Two starter batteries sit beside the engine in a generator set, above a drip tray that may hold oil and rainwater. Design the shelf that keeps them out of it.

Datum: midway between them, on the tray's top. Each battery is 175 wide, 242 long and 15 kg. Their centres lie at ±123.5 along the set, and their undersides 41 up. M8 rods at ±93 across and ±123.5 along pull a strap down over each battery. Upright stops, 3.4 thick, stand on the shelf at 0 and ±247 along.

The skid rail's web is 113 to the outer side. On it, 72.5 toward the radiator and 16 up, sits the tray's drain nut, 35 wide and 10 deep; liquid must reach it. Fork tubes limit the length to 280 toward the radiator and 359 the other way.

A jerk on the crane doubles the weight. Volume: 400 a year.

The batteries need a flat seat 41 above the tray. A channel folded from 3.42 mm S235 stands on its own two legs, and its open ends let oil and water through. It is laser-cut, welded to the tray and powder coated.

The back is 224 wide. That leaves flat metal round the rods' M8 weld nuts, whose corners reach 101 out, before the bend begins at 105. The length of 509 carries the outer stops with about 6 to spare.

At twice its weight a battery presses with 294 N on the middle 175 of a span of 217: 294 x (217 / 4 - 175 / 8) = 9.5 N m. Over 242 of length the sheet has 472 mm³, so it sees 20 MPa, before the straps' pull.

A notch 50 long and 22 deep in the outer edge clears the drain nut and lets the tray empty. It starts 90 from the middle, 2.5 outside the battery, so the seat stays whole.

CAD program (OpenSCAD, mm):

```openscad
// Battery shelf.

$fn = 96;
eps = 0.01;

FLOOR_T = 3.04;
END_T = 3.42;
WELD_NUT_HOLE = 10.5;  // DIN 929, M8
TRAY_DRAIN = [-25, 87];
TRAY_Z = 68;
BATTERY_Y = [-221, 26];
BATTERY = [175, 242, 190];
SHELF_Z = 112;
STRAP_BOLT = 93;
BOTH = [-1, 1];

middle = (BATTERY_Y[0] + BATTERY_Y[1]) / 2;
half = BATTERY_Y[1] - middle + BATTERY[1] / 2 + 10;

module pad(w, h, r) {
    offset(r = r) square([w - 2 * r, h - 2 * r], center = true);
}

// A rectangle below y = 0 with its top corners rounded.
module round_top(width, height, r) {
    hull() {
        for (s = BOTH)
            translate([s * (width / 2 - r), -r]) circle(r);
        translate([-width / 2, -height]) square([width, height - r]);
    }
}

// A channel that opens downward, its back at 0; the bends have an inside radius of one thickness.
module channel(width, height, t) {
    difference() {
        round_top(width, height, 2 * t);
        translate([0, -t]) round_top(width - 2 * t, height - t + eps, t);
    }
}

module strap_bolts() {
    for (s = BOTH, y = BATTERY_Y)
        translate([s * STRAP_BOLT, y - middle, 0]) children();
}

difference() {
    rotate([90, 0, 0])
        linear_extrude(2 * half, center = true)
            channel(2 * STRAP_BOLT + 38, SHELF_Z - TRAY_Z - FLOOR_T, END_T);

    strap_bolts()
        translate([0, 0, -END_T - eps])
            cylinder(d = WELD_NUT_HOLE, h = END_T + 2 * eps);

    // room for the tray's drain
    translate([STRAP_BOLT + 17, TRAY_DRAIN[0] - middle, -SHELF_Z])
        linear_extrude(SHELF_Z + eps)
            pad(40, 50, 4);
}
```
